A long hexagon shaft, 32 mm across flats, drives a belt pulley on each of two heads. One head slides along the shaft, so the pulley's hub must slide too. Datum: front face of the first bearing; distances count away from the work.

- Two ball bearings, bore 50 mm, at 0–16 and 36–52 mm, clamped through a spacer.
- A sleeve follows to 78 mm, then the pulley to 118 mm: bore 50 mm, 14 mm key, 32 mm long.
- A KM10 lock nut, M50 × 1.5, with tab washer clamps the row from behind.
- A scraper plate with three M3 screws on a 48 mm circle covers the front mouth.
- Torque 55 N·m, peak 82. It slides only at standstill.
- The shaft is pushed in blind at assembly.
- Spatter and dust. 80 a year.

The hub slides on bare steel in a dirty place, so it is phosphor bronze, which won't seize on the shaft. It is turned from bar in one piece, 148 mm long, and the hexagon is broached right through at 32.1 mm. That 0.1 mm lets it slide and costs about 0.3° of play either way.

A 58 mm collar, 12 mm thick, backs the first bearing and takes the M3 threads. The seat behind it is 50.015 mm for a light press in the bearings, and the end is threaded M50 × 1.5 with a relief and a slot for the tab.

The wall is thin under the 5.5 mm deep keyway, where the torque goes out to the pulley. I set the keyway over a flat of the hexagon, which leaves 19.5 − 16.05 = 3.45 mm; over a corner it would be 1 mm. The key's flank then carries 82 N·m / 25 mm = 3.3 kN.

Cones of 40 mm at both mouths lead the shaft in.

The model, in FreeCAD:

```python
"""Sliding hub. z runs away from the work; the front face of the first bearing, the brief's datum, lies at z = 144."""

import math
import FreeCAD as App
import Part
from FreeCAD import Vector

SHAFT_D = 50
SEAT_D = 50.015
SLEEVE_AT, SLEEVE_L, PULLEY_W = 196, 26, 40
PULLEY_AT = SLEEVE_AT + SLEEVE_L
BELT_AT = PULLEY_AT + PULLEY_W / 2
KEY_W = 14
KEY_L = 32
KEY_DEPTH = 5.5
TAB_W = 6
TAB_DEPTH = 2.6
RELIEF_W = 3
RELIEF_D = 47.6
TAB_L, TAB_IN = 26, 8
HEX_AF = 32
HEX_PLAY = 0.1
MOUTH_D, MOUTH_L = 40, 4  # the cone at each mouth that leads the shaft in
SCRAPER_PCD, SCRAPER_THREAD = 48, 8
HUB_AT, HUB_COLLAR_D, HUB_COLLAR_T, HUB_THREAD_AT, HUB_END = 132, 58, 12, 260, 280
LOWER_AT, HUB_KEY_AT = HUB_AT + HUB_COLLAR_T, BELT_AT - 2


def polar(length, angle):
    return length * math.cos(math.radians(angle)), length * math.sin(math.radians(angle))


def bolt_circle(pcd, count=4, start=45):
    return [polar(pcd / 2, start + k * 360 / count) for k in range(count)]


def barrel(d, z0, z1, at=(0, 0)):
    """A cylinder from z0 to z1."""
    return Part.makeCylinder(d / 2, z1 - z0, Vector(*at, z0))


def hexagon(af, z0, z1, corner=30):
    """A hexagon prism, with a corner at that angle from x."""
    points = [Vector(*p, z0) for p in bolt_circle(af / math.cos(math.pi / 6), 6, corner)]
    return Part.Face(Part.makePolygon(points + points[:1])).extrude(Vector(0, 0, z1 - z0))


def key_seat(part, width, length, z, floor):
    """Part: a round-ended keyway along z, open toward +x."""
    r = width / 2
    low, high = z - length / 2 + r, z + length / 2 - r
    a, b = Vector(floor, -r, low), Vector(floor, r, low)
    c, d = Vector(floor, r, high), Vector(floor, -r, high)
    seat = Part.Wire([
        Part.LineSegment(b, c).toShape(),
        Part.Arc(c, Vector(floor, 0, high + r), d).toShape(),
        Part.LineSegment(d, a).toShape(),
        Part.Arc(a, Vector(floor, 0, low - r), b).toShape(),
    ])
    return part.cut(Part.Face(seat).extrude(Vector(width, 0, 0)))


def lead_in(part, *rims, size):
    """Part: chamfers the circles about the z axis, each given as (diameter, z)."""
    circles = [e for e in part.Edges if isinstance(e.Curve, Part.Circle)
               and any(abs(2 * e.Curve.Radius - d) < 0.01 and (e.Curve.Center - Vector(0, 0, z)).Length < 0.01
                       for d, z in rims)]
    return part.makeChamfer(size, circles)


SCRAPER_SCREWS = bolt_circle(SCRAPER_PCD, 3, 0)


def lock_nut_seat(part, start, end):
    """Part: relief and tab slot of an M50 x 1.5 thread."""
    relief = barrel(2 * SHAFT_D, start, start + RELIEF_W).cut(barrel(RELIEF_D, start, start + RELIEF_W))
    return key_seat(part.cut(relief), TAB_W, TAB_L, end - TAB_IN, SHAFT_D / 2 - TAB_DEPTH)


def hexagon_way(part, z0, z1):
    """Part: the line shaft's way, with a cone at each mouth."""
    part = part.cut(hexagon(HEX_AF + HEX_PLAY, z0, z1))
    for z, inward in ((z0, 1), (z1, -1)):
        part = part.cut(Part.makeCone(MOUTH_D / 2, MOUTH_D / 2 - MOUTH_L, MOUTH_L,
                                      Vector(0, 0, z), Vector(0, 0, inward)))
    return part


hub = barrel(HUB_COLLAR_D, HUB_AT, LOWER_AT)
hub = hub.fuse(barrel(SEAT_D, LOWER_AT, HUB_THREAD_AT))
hub = hub.fuse(barrel(SHAFT_D, HUB_THREAD_AT, HUB_END)).removeSplitter()
hub = lead_in(hub, (HUB_COLLAR_D, HUB_AT), (SHAFT_D, HUB_END), size=1)
hub = hexagon_way(hub, HUB_AT, HUB_END)
for screw in SCRAPER_SCREWS:
    hub = hub.cut(barrel(3, HUB_AT, HUB_AT + SCRAPER_THREAD, screw))
hub = key_seat(hub, KEY_W, KEY_L, HUB_KEY_AT, SHAFT_D / 2 - KEY_DEPTH)
hub = lock_nut_seat(hub, HUB_THREAD_AT, HUB_END)

result = hub.removeSplitter()
Part.show(result)
```
